A coaxial shield must be joined, gas-tight, to the alumina ring that insulates it. This piece makes that joint. Datum: the shoulder on the shield, with distances toward the vacuum side.
- Shield (Kovar): land 11.3 mm across from 0 to 3.5 mm; shoulder 12 mm across behind 0; studs, 11 mm over the tips, at the end this piece is fitted from.
- Alumina ring: 14.2 mm outside, 11.5 mm inside, from 4 to 15 mm. An earthed sleeve covers its last 3.5 mm. Keep at least 3 mm of bare ceramic between.
- The finished terminal drops through a 15.5 mm hole.
- Loads: 445 N along the axis; 3.8 Nm of bending at the ring's near face.
- Brazed near 840 C; service -196 to 450 C; 1 bar across the joint.
- 1,200 a year.

The ceramic joint decides the shape. Kovar shrinks slightly more than alumina from the braze, so the metal goes outside the ring and squeezes it. The cap is turned, with skirt, floor and bore in one chucking so that they run true, then nickel plated for the braze.

The skirt has a 14.3 mm bore and is 3.5 mm long, which leaves 4 mm of bare ceramic. At 15 mm outside it passes the hole with 0.25 mm a side, and its wall is 0.35 mm, thin enough to follow the ring. Bending gives 3,800 Nmm / 57.7 mm³ = 66 MPa at its root.

The floor is 4 mm thick, so it fills the space from shoulder to ring and covers the whole land. Its 11.35 mm bore slides over the studs and leaves 0.025 mm a side for filler. The braze carries 445 N / 124 mm² = 3.6 MPa.

CAD program (build123d, mm):

```python
"""Shield cap. Its back, at z = 0, rests on the shell's shoulder; its skirt grips the ring from outside."""

from build123d import *

METAL_PLAY = 0.05
LAND_D = 11.3
TAIL_D = 15
SKIRT_BORE, SKIRT_L, CAP_T, CAP_EDGE = 14.3, 3.5, 4, 0.3
CAP_BORE = LAND_D + METAL_PLAY
DOWN = (Align.CENTER, Align.CENTER, Align.MAX)


def rims(part, diameter):
    """The round edges of one diameter, lowest first."""
    circles = part.edges().filter_by(GeomType.CIRCLE)
    return circles.filter_by(lambda edge: abs(2 * edge.radius - diameter) < 0.001).sort_by(Axis.Z)


with BuildPart() as cap:
    with Locations((0, 0, CAP_T + SKIRT_L)):
        Cylinder(TAIL_D / 2, CAP_T + SKIRT_L, align=DOWN)
        CounterBoreHole(CAP_BORE / 2, SKIRT_BORE / 2, SKIRT_L)
    chamfer(rims(cap, TAIL_D)[0], CAP_EDGE)

result = cap.part
```
